- A disc of wire gauze guards the inlet of a vacuum pump's oil pump. This part keeps the disc in its recess and must not throttle the flow of 2.8 L/min.
- Datum: the inlet's centre, on the flat outer face of the oil pump cover.
- Gauze: 16 mm across and 0.4 mm thick, with a solid rim 2 mm wide. It lies flush in a 16.25 mm recess.
- Cover: the face reaches 27.5 mm to each side and 11 mm downward. Two M5 screws that hold the cover pass 20 mm left and right of the centre and can hold this part too.
- Room: a casing boss about 12 mm across ends 2 mm in front of the face, centred 12.5 mm above the datum.
- Load: slight, as suction draws the gauze inward.
- Environment: submerged in mineral oil at 70 to 80 °C.
- 3,000 pumps a year, one in each.

- **Material and process.** The part only has to keep a light disc in place, so a flat plate of 0.5 mm stainless 304 is enough. It is laser-cut and tumbled, with no bends and no tool of its own.
- **Thickness.** 0.5 mm leaves 1.5 mm to the casing boss, which overlaps the plate's upper edge.
- **Opening.** The 12 mm hole equals the gauze's open middle, 16 − 2 × 2 mm. It covers the whole rim and none of the mesh.
- **Outline.** 53 × 20 mm with 4 mm corners. Above and below, the plate reaches 1.9 mm past the recess, and it stays 1 mm inside the cover's side and bottom edges.
- **Fixing.** Two 5.5 mm holes, 40 mm apart, use the cover's own lower screws, so the strainer needs no extra threads.

The model, in CadQuery:

```python
"""Oil strainer."""

import cadquery as cq

CLEAR = {5: 5.5, 6: 6.6, 8: 9}
SCREEN_T = 0.5
OIL_COVER = (55, 80)
OIL_IN = (0, -48)
OIL_IN_D = 12
OIL_SCREWS = [(x, y) for y in (OIL_IN[1], 14) for x in (-20, 20)]

# holds the gauze in its recess
strainer = (
    cq.Workplane("XY")
    .rect(OIL_COVER[0] - 2, OIL_IN_D + 8)
    .extrude(SCREEN_T)
    .edges("|Z")
    .fillet(4)
    .cut(cq.Workplane("XY").circle(OIL_IN_D / 2).extrude(SCREEN_T))
    .cut(
        cq.Workplane("XY")
        .pushPoints([(x, 0) for x, _ in OIL_SCREWS[:2]])
        .circle(CLEAR[5] / 2)
        .extrude(SCREEN_T)
    )
)

result = strainer
```
